In a walking robot's leg, every servo must carry the next link. The servo comes without a bottom cover, and this part completes it. Datum: the shaft axis is z, the servo points along x, and z = 0 is the underside; mm.
- Case: x = −10 to 30.5, 20 wide, open at z = 8. The motor's end, 12 diameter, hangs to z = 3.5 at x = 19. Four 2 × 32 screws at x = −6.8 and 27.3, y = ±7, bite above z = 29.5.
- Lug: underside z = 29.5, 2.3 thick, two 2 × 5 screws from above at (35, ±5), with 4.4 recesses 1.3 deep underneath.
- Pivot pin: a 6.2 shank enters from below on the axis and hooks over an edge at z = 6.3. Side load up to 100 N.
- Next link: a rail along y on the face x = 39, centred at z = 17.6. Neck 11, head 14.8, 4.55 deep, hooks 1.9 behind the face, with a sprung barb for a ridge at y = 0. It enters from either side, until a heel on the link, at least 16.8 wide, stops against the holder's side at y = ±10.
- Torque 1.5 N m; 36,000 a year.

The servo needs a bottom, a support under its lug and a socket for the next link. One L-shaped ABS moulding gives all three.

The long leg is a tray 8 mm high with 1.6 mm walls and a 2 mm floor, which clears the motor's end. The case screws seat in pockets 1.8 mm deep, so their heads stay inside the underside and the threads still bite 4.3 mm. A boss 6.3 mm high guides the pivot pin's shank.

The short leg is a post 8.4 mm thick. The T-slot takes 4.8 mm of it and leaves about 3.5 mm behind. The slot has 0.2 mm of play at each side of the rail, and its ridge has a flank on both sides, so a rail clicks in from either end.

The lug screws end just above this slot and cannot be longer. Two pilots therefore stand 1.3 mm up into the lug's recesses and raise the bite from 2.7 to 4 mm.

The model, in CadQuery:

```python
"""Servo holder."""

import math
import cadquery as cq

DRAFT, FIT_DRAFT = 1, 0.6
WALL = 2
THIN_WALL = 1.6
SLOT_NECK, SLOT_HEAD, SLOT_LIP, SLOT_DEPTH, SLOT_EDGE = 11.4, 15.2, 1.9, 4.8, 0.5
RIDGE_WIDE, RIDGE_HIGH, RIDGE_TOP, RIDGE_FLANK = 4.6, 0.5, 0.4, 50
SERVO_BACK, SERVO_FRONT, SERVO_WIDE = -10, 30.5, 20
SERVO_BOTTOM = 8
LUG_Z = 29.5
LUG_THICK = 2.3
LUG_SCREWS = [(35, y) for y in (-5, 5)]
LUG_SCREW_LONG, LUG_PILOT, LUG_TIP_ROOM = 5, (4, 1.3), 0.8  # two pilots stand in the lug and lengthen the screws' blind holes, which end over the T-slot
CASE_SCREWS = [(x, y) for x in (-6.8, 27.3) for y in (-7, 7)]
HOLDER_END, HOLDER_SLOT_Z, CASE_SEAT = 39, 17.6, 1.8
PIVOT_SHANK = 6.2
PIVOT_BOSS = 6.3


def lean(height, draft=DRAFT):
    return abs(height) * math.tan(math.radians(draft))


def oblong(wide, deep, corner):
    return cq.Sketch().rect(wide, deep).vertices().fillet(corner)


def both_sides(half):
    """An outline that is symmetric in its first coordinate."""
    return [*half, *((-u, v) for u, v in reversed(half))]


def pad(wide, deep, corner, z0, z1, at=(0, 0), draft=DRAFT):
    """A block or pocket that has its size at z0 and narrows by the draft toward z1."""
    k = lean(z1 - z0, draft)
    base = cq.Workplane("XY", origin=(at[0], at[1], z0))
    near = oblong(wide, deep, corner)
    if not draft:
        return base.placeSketch(near).extrude(z1 - z0)
    far = oblong(wide - 2 * k, deep - 2 * k, max(corner - k, 0.2))
    return base.placeSketch(near, far.moved(cq.Location(cq.Vector(0, 0, z1 - z0)))).loft(ruled=True)


def pegs(d, z0, z1, places=((0, 0),), draft=DRAFT):
    """Bosses or holes of diameter d at z0, which narrow by the draft toward z1."""
    far, high = d / 2 - lean(z1 - z0, draft), abs(z1 - z0)
    start, way = cq.Vector(0, 0, z0), cq.Vector(0, 0, math.copysign(1, z1 - z0))
    if draft:
        peg = cq.Solid.makeCone(d / 2, far, high, start, way)
    else:
        peg = cq.Solid.makeCylinder(d / 2, high, start, way)
    return cq.Workplane("XY").pushPoints(places).eachpoint(lambda place: peg.moved(place))


def flank(x):
    """How far the flank of the slot's ridge lies from its middle, at the depth x."""
    return RIDGE_TOP / 2 + (x - SLOT_DEPTH + RIDGE_HIGH) / math.tan(math.radians(RIDGE_FLANK))


def slot(before, after):
    """The room of a T-slot behind the face x = 0. It runs along z, with its ridge at z = 0.
    This part's slot is short and has no step: the rail's heel stops at the holder's side."""
    def section(z):
        neck, side = SLOT_NECK / 2 + lean(z, FIT_DRAFT), SLOT_HEAD / 2
        half = [(neck + SLOT_EDGE + 1, 1), (neck, -SLOT_EDGE), (neck, -SLOT_LIP), (side - 0.2, -SLOT_LIP), (side, -SLOT_LIP - 0.2), (side, -SLOT_DEPTH)]
        return cq.Wire.makePolygon([cq.Vector(x, y, z) for y, x in both_sides(half)], close=True)

    room = cq.Workplane(obj=cq.Solid.makeLoft([section(z) for z in (-before, 0, after)], True))
    half = [(flank(x), -x) for x in (SLOT_DEPTH + 1, SLOT_DEPTH - RIDGE_HIGH)]
    ridge = cq.Workplane("XZ").polyline([(x, z) for z, x in both_sides(half)]).close().extrude(RIDGE_WIDE / 2, both=True)
    return room.cut(ridge)


HOLDER_SLOT = cq.Plane(origin=(HOLDER_END, 0, HOLDER_SLOT_Z), xDir=(1, 0, 0), normal=(0, 1, 0)).location

long, middle = HOLDER_END - SERVO_BACK, (HOLDER_END + SERVO_BACK) / 2
post = HOLDER_END - SERVO_FRONT - 0.1

# The tray closes the servo's case, the post stands under its lug
holder = pad(long, SERVO_WIDE, 1, SERVO_BOTTOM, 0, (middle, 0), FIT_DRAFT)
holder = holder.union(pad(post, SERVO_WIDE, 1, SERVO_BOTTOM, LUG_Z, (HOLDER_END - post / 2, 0), FIT_DRAFT))
holder = holder.cut(
    cq.Workplane("XZ")
    .polyline([(HOLDER_END - 3.5, 0), (HOLDER_END, 4.5), (HOLDER_END + 1, 0)])
    .close()
    .extrude(SERVO_WIDE, both=True)
)
tray = (
    pad(SERVO_FRONT - SERVO_BACK - 2 * THIN_WALL, SERVO_WIDE - 2 * THIN_WALL, 1, SERVO_BOTTOM, WALL, ((SERVO_FRONT + SERVO_BACK) / 2, 0))
    .cut(pegs(5.4, WALL, SERVO_BOTTOM, CASE_SCREWS, FIT_DRAFT))
    .cut(pegs(PIVOT_SHANK + 3.4, WALL, PIVOT_BOSS))
)
holder = holder.cut(tray)
holder = holder.cut(pad(4.4, SERVO_WIDE - 2 * THIN_WALL, 0.6, 0, SERVO_BOTTOM, (HOLDER_END - 4, 0)))
for x, y in CASE_SCREWS:
    holder = holder.cut(pad(4.2, 6.2, 2, 0, CASE_SEAT, (x, y + math.copysign(1, y)), draft=0))
holder = (
    holder.cut(pegs(2.35, SERVO_BOTTOM, CASE_SEAT, CASE_SCREWS, FIT_DRAFT))
    .cut(pegs(PIVOT_SHANK + 0.1, 0, PIVOT_BOSS, draft=0))
    .cut(pegs(PIVOT_SHANK + 0.7, 0, 0.4, draft=45))
    .union(pegs(LUG_PILOT[0], LUG_Z, LUG_Z + LUG_PILOT[1], LUG_SCREWS, 5))
    .cut(pegs(1.6, LUG_Z + LUG_PILOT[1], LUG_Z + LUG_THICK - LUG_SCREW_LONG - LUG_TIP_ROOM, LUG_SCREWS, FIT_DRAFT))
    .cut(pad(post - 2 * WALL, 4.4, 0.6, LUG_Z, LUG_Z - 2.4, (HOLDER_END - post / 2, 0)))
    .cut(cq.Workplane(obj=slot(SERVO_WIDE / 2 + 1, SERVO_WIDE / 2 + 1).val().moved(HOLDER_SLOT)))
)

result = holder
```
